A 12.3 kg drone stands on a nose leg and two splayed rear legs. This piece is the rear leg below its root fitting, and one design should serve left and right.

Measure s along the leg from the body's centreline, where its axis is 206 mm above ground. It slopes 34° below horizontal.
- The root ends at s 68, with a section about 160 mm in chord and 18 mm thick. The leg continues it flush.
- A spigot on the root enters the leg as far as s 98. It lies 1.3 mm inside the outer surface.
- The foot touches the ground at s 365.
- Standing load 29 N; hard landing 130 N, vertical at the foot.
- It flies at up to 28 m/s, so drag counts.
- 240 a year.

Across the leg, the landing load is 130 x cos 34° = 108 N. At the spigot's end, 267 mm from the foot, that makes 29 N m.

I use a hollow streamlined blade with a 1.2 mm wall. Its section modulus there is about 1,460 mm³, which gives some 20 MPa. The blade tapers to about 73 mm in chord and 9 mm in thickness near the foot, so the stress stays near 20 MPa along its upper half and falls below that. PA12 of 48 MPa leaves room for shock.

Five 1 mm webs run lengthwise and keep the flat walls from buckling. They start just below the spigot, at s 98.5, so that it can enter. All cells open toward the root, where the powder runs out after sintering. The last 16 mm are solid, because the foot wears.

The section is symmetrical, so the same piece fits both sides.

CAD program (build123d, mm):

```python
"""Rear leg."""

import math
from build123d import *

CUT, KEEP = Mode.SUBTRACT, Mode.INTERSECT
GLUE = 0.1  # bond line
LEG_WALL = 1.2
LEG_WEB = 1
REAR_WEBS = (0.15, 0.29, 0.43, 0.57, 0.71)
REAR_LEG = [(15, 178, 356, 20), (100, 211, 363, 17), (240, 265, 374, 12), (350, 308, 381, 9), (360, 313, 381, 8), (365, 320, 379, 5)]
LEG_JOINT, LEG_SPIGOT = 68, 30  # where the blade meets its root


def block(x0, x1, y0, y1, z0, z1, mode=Mode.ADD):
    add(Solid.make_box(abs(x1 - x0), abs(y1 - y0), abs(z1 - z0), Plane((min(x0, x1), min(y0, y1), min(z0, z1)))), mode=mode)


def across(outline, y0, y1, radius=0.0, grow=0.0):
    """An outline of (x, z) with rounded corners, drawn across from y0 to y1."""
    rim = Wire.make_polygon([(x, y0, z) for x, z in outline])
    face = Face(rim.offset_2d(grow, kind=Kind.INTERSECTION) if grow else rim)
    return Solid.extrude(face.fillet_2d(radius, face.vertices()) if radius else face, (0, y1 - y0, 0))


def spline(points):
    return Edge.make_spline([Vector(p) for p in points], parameters=list(range(len(points))))


def closed(*runs):
    """A wire through runs of points: a spline through each, and straight lines between them."""
    edges = []
    for run, after in zip(runs, (*runs[1:], runs[0])):
        edges += [spline(run)] if len(run) > 2 else [Edge.make_line(*run)] if len(run) == 2 else []
        edges += [Edge.make_line(run[-1], after[0])] if (Vector(run[-1]) - Vector(after[0])).length > 1e-6 else []
    return Wire(edges)


def fair(rows, count):
    """Rows at even steps, on curves that pass through the given ones and never overshoot them."""
    steps = [math.hypot(b[0] - a[0], max(abs(v - u) for u, v in zip(a[1:4], b[1:4]))) ** 0.7 for a, b in zip(rows, rows[1:])]
    rates = [[(v - u) / h for u, v in zip(a, b)] for a, b, h in zip(rows, rows[1:], steps)]
    slopes = [rates[0], *([2 * p * q / (p + q) if p * q > 0 else 0 for p, q in zip(a, b)] for a, b in zip(rates, rates[1:])), rates[-1]]
    out = []
    for i in range(count):
        s, k = i * sum(steps) / (count - 1), 0
        while k < len(steps) - 1 and s > steps[k]:
            s, k = s - steps[k], k + 1
        t, h = s / steps[k], steps[k]
        out.append([(1 + 2 * t) * (1 - t) ** 2 * a + t * (1 - t) ** 2 * h * p + t * t * (3 - 2 * t) * b + t * t * (t - 1) * h * q for a, b, p, q in zip(rows[k], rows[k + 1], slopes[k], slopes[k + 1])])
    return out


def fin(rows, depth=0.0):
    """A streamlined leg that hangs down from z = 0."""
    shape = [(0, 0), (0.02, 0.39), (0.1, 0.78), (0.3, 1), (0.55, 0.86), (0.8, 0.5), (1, 0.12)]
    wires = []
    for s, lead, trail, thick in fair(rows, 18):
        lead, trail, half = lead + 1.5 * depth, trail - 8 * depth, thick / 2 - depth
        side = [(lead + u * (trail - lead), h * half, -s) for u, h in shape]
        wires.append(closed(side[:0:-1] + [(x, -y, z) for x, y, z in side]))
    return Solid.make_loft(wires)


def fin_hollow(rows, depth, webs=(), start=0.0):
    """The room inside a leg, parted by webs from start down to the fourth row."""
    (s0, *root), (s1, *foot) = rows[0], rows[3]
    with BuildPart() as room:
        add(fin(rows[:4], depth))
        for place in webs:
            x0, x1 = (lead + place * (trail - lead) for lead, trail, _ in (root, foot))
            top, end = ((x0 + (x1 - x0) * (s - s0) / (s1 - s0), -s) for s in (start, s1 + 1))
            add(across([(x + side * LEG_WEB / 2, z) for (x, z), side in ((top, -1), (top, 1), (end, 1), (end, -1))], -20, 20), mode=CUT)
    return room.part


def leg_core(depth, start, end, webs=()):
    """A length of the rear leg's body, depth under its skin."""
    with BuildPart() as core:
        add(fin_hollow([(s - 1, *rest) for s, *rest in REAR_LEG], depth, webs, LEG_JOINT + LEG_SPIGOT + 0.5))
        block(0, 500, -20, 20, -start, -end, KEEP)
    return core.part


with BuildPart() as leg:
    add(fin(REAR_LEG))
    block(0, 500, -20, 20, 0, -LEG_JOINT - GLUE, CUT)
    add(leg_core(LEG_WALL, LEG_JOINT, REAR_LEG[-1][0], REAR_WEBS), mode=CUT)

result = leg.part
```
